Foot under the front of a landing skid, for a helicopter drone that lands on painted steel decks.

- The skid is a straight 25 mm tube that rests on the pad's top face.
- Two clamps hold them together with four M4 × 16 screws from above, 23 mm to each side of the tube's axis, in two rows 48 mm apart. The clamp's foot is 7 mm thick under each screw head and stops 0.5 mm above the pad.
- No screw may touch the deck.
- The craft weighs up to 87 kg on four pads. It slides a little as it lands, and it is dragged about by hand.
- Keep within 60 mm of the tube's axis, so that the craft still passes its door.
- Salt water, fuel, sun.
- Two of these per craft, 50 a year, plus spares, since they wear.

It should slide without scratching the paint, and be cheap to throw away. HDPE does both, and neither fuel nor salt water harms it. Sun makes plain HDPE brittle, so I rout the pad from 10 mm black sheet, which carbon black protects.

The thickness comes from the screws: 16 − 7.5 = 8.5 mm go into the pad, so their tips stay 1.5 mm above the deck. With 1.5 mm worn off they would touch it, so the pad is replaced after 1 mm of wear, when it is 9 mm thick and the tips are still 0.5 mm clear. The four M4 threads are tapped straight into the plastic, which saves nuts that would scrape.

The outline is 80 × 110 mm, with the screws' centres 17 mm in from the sides and 31 mm from the ends. A quarter of the weight, 213 N, then presses on the deck with about 0.02 MPa. Corners of 14 mm radius keep it from catching on deck fittings.

The part in FreeCAD (millimetres):

```python
"""Front pad. Its underside is z = 0, and the skid's axis runs along y over x = 0. y points aft from the rotor masts, which stand 212 behind the pad."""

import FreeCAD as App
import Part
from FreeCAD import Vector

SIDES = (1, -1)  # port, starboard

PAD_T = 10
PADS = {"front": (-322, -212, (-291, -243)), "rear": (222, 438, (252, 410))}  # from, to, clamps
PAD_HALF = 40
PAD_SCREW = 23

y0, y1, clamps = PADS["front"]

piece = Part.makeBox(2 * PAD_HALF, y1 - y0, PAD_T, Vector(-PAD_HALF, y0, 0))
corners = [e for e in piece.Edges if e.BoundBox.ZLength > PAD_T / 2]
piece = piece.makeFillet(14, corners)

holes = [Part.makeCylinder(4 / 2, PAD_T + 2, Vector(s * PAD_SCREW, y, -1)) for y in clamps for s in SIDES]

result = piece.cut(holes)
Part.show(result)
```
